Carries one wiper spindle, a gearbox and two of three body fixings. Datum: spindle axis, at the barrel's arm end; z away from the arm, x toward the motor.

- Spindle: 12 mm, in two 15 x 10 mm bushes, a 12 x 2 O-ring at each end; 45 mm between washers.
- Frame tube: 17 mm bore, crimped on. Its axis leaves the spindle's at z = 25 toward -x, rising 3°; it starts 15 mm out.
- Gearbox: output axis through (130, 0, 18), leaning 3° toward the spindle. M6 threads at ±60° and 180° from x on a 50.8 mm circle, 22.5 mm up that axis; a 22 mm tower passes through.
- Rubber mount at (272, 0, 65.5), axis along z: waist 16 mm, 5 mm high, pushed in sideways.
- Third fixing: M6 at (50, 50), face at z = 61.5.
- Load: 1.5 kN along x, 59 mm up the output axis.
- Wet. 100,000 a year.

Five interfaces at different heights and angles suit one die casting, in aluminium A380, with only the barrel and screw holes machined afterwards.

The arm is an H-section with a 3 mm web in the die's parting. It widens to 72 mm round the gearbox and narrows to the ear, and five cross ribs stiffen it. Three pads 10 mm thick take the gearbox screws.

The stub is 16.7 mm, to enter the 17 mm tube, and 38 mm long, with four hollows for the crimp. A slide cores it with an 8 mm hole from its end. The wall stays closed all round, so it resists twist as well as bending.

The ear is a C, 5 mm thick, with a 16 mm hole and a 13 mm gap. The rubber waist has to be squeezed to pass the gap, then fills the hole.

The third fixing, 50 mm to the side, is a 17 mm boss on two ribs with a web between them.

The model, in CadQuery:

```python
"""Motor carrier."""

from math import cos, radians, sin, sqrt, tan
import cadquery as cq

DRAFT, CORE_DRAFT, WALL = 1.5, 2, 3  # die castings
BARREL_D, BARREL_L = 20, 45
BORE_D = 15
GLAND_D = 15.5
SEAL_ROOM = 2.8
LEAD_IN = (16.3, 25)
TUBE_D = 20
TUBE_WALL = 1.5
TUBE_BORE = TUBE_D - 2 * TUBE_WALL
STUB_D, STUB_ROOT, STUB_L = TUBE_BORE - 0.3, 15, 38  # the tube's end is swaged down on the stub
STUB_CORE, STUB_CORE_X, STUB_CORE_Z = 8, (-55, -11), 26.2  # the stub is hollow and closed all round, to take bending and twist
CRIMPS = (16.5, 29.5)
DIMPLE_ANGLE = 55
DIMPLE_R = 5
DIMPLE_DEEP = 1
DIMPLE_AT = STUB_D / 2 + DIMPLE_R - DIMPLE_DEEP
NEAR_LEAN = 3
NEAR_STUB_Z = 25
EAR_D, EAR_T, EAR_GAP, EAR_ROOT = 24, 5, 13, 14
WAIST_D = 16
NEAR_EAR = (272, 65.5)
PEG_AT, PEG_D, PEG_TOP, PEG_HOLE = (50, 50), 17, 61.5, 7  # the third M6 fixing, to a rubber bush of the car
PEG_RIBS, PEG_RIB_Z = ((20, 8.5), (82, 28)), (-5, 10)  # where its two ribs meet the arm, and their edges about the web
CARRIER_ROWS = [(0, 9.5, 8, 40), (20, 11, 14, 41.5), (40, 15.5, 22, 44.5), (60, 22.5, 23, 50), (80, 30, 23.5, 54.5), (100, 35, 27, 57), (120, 36, 34, 58.5),
                (140, 36, 42, 60.5), (160, 32, 47.5, 62), (180, 24.5, 51, 63.5), (200, 18.5, 53.5, 65), (220, 14.5, 56, 65.5), (240, 12.5, 58.5, 66), (258, 11, 63.3, 67.7)]
CARRIER_RIBS = (60, 80, 180, 200, 220)
GEAR_AT, GEAR_LEAN = (130, 0, 18), 3
TOWER_D = 22
BOSS_PCD = 50.8
BOSS_TOP = 22.5
PAD_TOP = 32.5


def polar(r, angle):
    return r * cos(radians(angle)), r * sin(radians(angle))


def slope(angle):
    return tan(radians(angle))


NEAR_STUB = cq.Location((0, 0, NEAR_STUB_Z), (0, 1, 0), NEAR_LEAN - 90)
ON_CARRIER = cq.Location(GEAR_AT, (0, 1, 0), -GEAR_LEAN)
NEAR_MOUNT = cq.Location((NEAR_EAR[0], 0, NEAR_EAR[1]))
BOSSES = [polar(BOSS_PCD / 2, angle) for angle in (-60, 60, 180)]


def placed(location, part):
    return cq.Workplane(obj=part.val().moved(location))


def turned(*outline):
    """A half section of (r, z), revolved about z."""
    return cq.Workplane("XZ").polyline(outline).close().revolve(360, (0, 0, 0), (0, 1, 0))


def post(d, z0, z1, draft=0):
    """A round post of diameter d at z0 that narrows toward z1."""
    return turned((0, z0), (d / 2, z0), (d / 2 - abs(z1 - z0) * slope(draft), z1), (0, z1))


def drafted(outline, height, draft):
    """An outline at z = 0, extruded up and down with draft."""
    half = outline.extrude(height, taper=draft)
    return half.union(half.mirror("XY"))


def web_z(x):
    """The arm's web lies in the die's parting, which rises from the stub to the ear."""
    end_x, _, low, high = CARRIER_ROWS[-1]
    return NEAR_STUB_Z + ((low + high) / 2 - NEAR_STUB_Z) * x / end_x


GATE_LAND = cq.Location((PEG_AT[0], PEG_AT[1] + PEG_D / 2 + 0.8, web_z(PEG_AT[0])), (0, 1, 0), -9)


def arm():
    sections = []
    for x, half, low, high in CARRIER_ROWS:
        mid, inner = web_z(x), half - WALL - 0.4
        side = [(inner, mid - WALL / 2), (inner + (mid - low) * slope(CORE_DRAFT), low), (half - (mid - low) * slope(DRAFT), low), (half, mid),
                (half - (high - mid) * slope(DRAFT), high), (inner + (high - mid) * slope(CORE_DRAFT), high), (inner, mid + WALL / 2)]
        outline = side + [(-y, z) for y, z in side[::-1]]
        section = cq.Wire.makePolygon([cq.Vector(x, y, z) for y, z in outline], close=True)
        corners = [v for v in section.Vertices() if abs(v.Y) < half - 1e-4]
        sections.append(section.fillet2D(min(1, (min(high - mid, mid - low) - WALL / 2) / 2.3), corners))
    return cq.Workplane(obj=cq.Solid.makeLoft(sections))


def cored_hole(d, z0, mid, z1):
    """Two core pins that meet at mid, where the hole has its diameter d."""
    r0, r1 = (d / 2 + abs(z - mid) * slope(CORE_DRAFT) for z in (z0, z1))
    return turned((0, z0), (r0, z0), (d / 2, mid), (r1, z1), (0, z1))


def drilled(d, start, depth):
    """A hole down the z axis that ends in the drill's point."""
    return turned((0, start), (d / 2, start), (d / 2, start - depth), (0, start - depth - d / 2 * slope(31)))


def barrel_core(mid):
    return (
        cored_hole(BORE_D - 2.2, 0, mid, BARREL_L)
        .union(post(LEAD_IN[0], 0, SEAL_ROOM, LEAD_IN[1]))
        .union(post(LEAD_IN[0], BARREL_L, BARREL_L - SEAL_ROOM, LEAD_IN[1]))
    )


def barrel_bore():
    return (
        post(BORE_D, 0, BARREL_L)
        .union(drilled(GLAND_D, 0, SEAL_ROOM).rotate((0, 0, 0), (0, 1, 0), 180))
        .union(drilled(GLAND_D, BARREL_L, SEAL_ROOM))
    )


def stub_core():
    """The slide that hollows a stub, from its mouth to its floor."""
    return post(STUB_CORE, *STUB_CORE_X, DRAFT).rotate((0, 0, 0), (0, 1, 0), 90).translate((0, 0, STUB_CORE_Z))


def stub():
    """The stub along z, with gussets and crimp hollows."""
    end = STUB_ROOT + STUB_L
    gussets = cq.Solid.makeLoft([
        cq.Wire.makePolygon([cq.Vector(x, y, along) for x, y in
                             ((-high, -1.3), (0, -2), (high, -1.3), (high, 1.3), (0, 2), (-high, 1.3))], close=True)
        for along, high in ((BORE_D / 2, 19), (STUB_ROOT, STUB_D / 2 - 0.3), (STUB_ROOT + 2.5, 1))
    ], True)
    body = turned((0, 0), (STUB_D / 2, 0), (STUB_D / 2, end - 1), (STUB_D / 2 - 0.6, end), (0, end + 1.4)).union(cq.Workplane(obj=gussets))
    for z in CRIMPS:
        for angle in (DIMPLE_ANGLE, DIMPLE_ANGLE + 180):
            body = body.cut(cq.Workplane().sphere(DIMPLE_R).translate((*polar(DIMPLE_AT, angle), STUB_ROOT + z)))
    return body


def ear():
    """A C-shaped ear, open toward +x."""
    r, waist, gap = EAR_D / 2, WAIST_D / 2, EAR_GAP / 2
    tip, throat = sqrt(r**2 - gap**2), sqrt(waist**2 - gap**2)
    outline = (
        cq.Workplane()
        .moveTo(tip, gap)
        .threePointArc(polar(r, 60), (0, r))
        .lineTo(-EAR_ROOT - 1.5, r)
        .lineTo(-EAR_ROOT - 1.5, -r)
        .lineTo(0, -r)
        .threePointArc(polar(r, -60), (tip, -gap))
        .lineTo(throat, -gap)
        .threePointArc((-waist, 0), (throat, gap))
        .close()
    )
    return drafted(outline, EAR_T / 2, 6)


def pivot_casting():
    """Barrel, stub and ear."""
    return (
        post(BARREL_D + 0.8, NEAR_STUB_Z, 0, 1.3)
        .union(post(BARREL_D + 0.8, NEAR_STUB_Z, BARREL_L, 1.3))
        .union(placed(NEAR_STUB, stub()))
        .union(placed(NEAR_MOUNT, ear()))
    )


def outrigger():
    """The third fixing's boss, on two ribs with a web between them."""
    def on_web(x, y, z):
        return cq.Vector(x, y, web_z(x) + z)

    mid, (low, high) = web_z(PEG_AT[0]), PEG_RIB_Z
    part = (
        turned((0, mid + low - 2), (PEG_D / 2, mid + low - 2), (PEG_D / 2 + 0.3, mid), (PEG_D / 2 - 0.4, PEG_TOP), (0, PEG_TOP))
        .edges("%CIRCLE").edges(">Z").fillet(1.5)
        .translate((*PEG_AT, 0))
    )
    side = [(1.5, low), (2.2, 0), (1.5, high)]
    section = side + [(-w, z) for w, z in side[::-1]]
    for root in PEG_RIBS:
        ends = [cq.Wire.makePolygon([on_web(x + w, y, z) for w, z in section], close=True) for x, y in (root, PEG_AT)]
        part = part.union(cq.Workplane(obj=cq.Solid.makeLoft(ends, True)))
    corners = (PEG_RIBS[0], (PEG_RIBS[1][0], PEG_RIBS[0][1]), PEG_RIBS[1], PEG_AT)
    web = cq.Face.makeFromWires(cq.Wire.makePolygon([on_web(x, y, -1.3) for x, y in corners], close=True))
    part = part.union(cq.Workplane(obj=cq.Solid.extrudeLinear(web, cq.Vector(0, 0, 2.6))))
    # a land for the gate
    land = cq.Sketch().push([(0, -3.5)]).rect(26, 7).reset().vertices().fillet(1)
    part = part.union(placed(GATE_LAND, drafted(cq.Workplane().placeSketch(land), 2, 2)))
    return part.cut(cored_hole(PEG_HOLE, mid + low - 2, mid, PEG_TOP).translate((*PEG_AT, 0)))


def carrier_casting():
    part = pivot_casting().cut(stub_core()).union(arm())
    for x, half, low, high in [row for row in CARRIER_ROWS if row[0] in CARRIER_RIBS]:
        mid = web_z(x)
        rib = (
            cq.Workplane("XZ")
            .polyline([(x - 1, low + 0.5), (x + 1, low + 0.5), (x + 1.6, mid), (x + 1, high - 1), (x - 1, high - 1), (x - 1.6, mid)])
            .close()
            .extrude(half - WALL / 2, both=True)
        )
        part = part.union(rib)
    part = part.union(outrigger())
    for x, y in BOSSES:  # pads for the gearbox
        foot_x, _, foot_z = (ON_CARRIER * cq.Location((x, y, BOSS_TOP))).toTuple()[0]
        mid = web_z(foot_x)
        waist = BOSS_TOP + mid - foot_z
        pad = turned((0, BOSS_TOP), (6.3, BOSS_TOP), (7.1, waist), (6.3, PAD_TOP), (0, PAD_TOP))
        part = part.union(placed(ON_CARRIER * cq.Location((x, y, 0)), pad))
        part = part.cut(cored_hole(5, foot_z - 1, mid, foot_z + 12).translate((foot_x - 0.25, y, 0)))
    mid = web_z(GEAR_AT[0])
    part = part.cut(cored_hole(TOWER_D + 4, mid - 5, mid, mid + 5).translate((GEAR_AT[0], 0, 0)))
    return part.cut(barrel_core(NEAR_STUB_Z))


result = carrier_casting().cut(barrel_bore())
for x, y in BOSSES:
    result = result.cut(placed(ON_CARRIER * cq.Location((x, y, 0)), post(6.6, BOSS_TOP - 1, PAD_TOP + 1)))
```
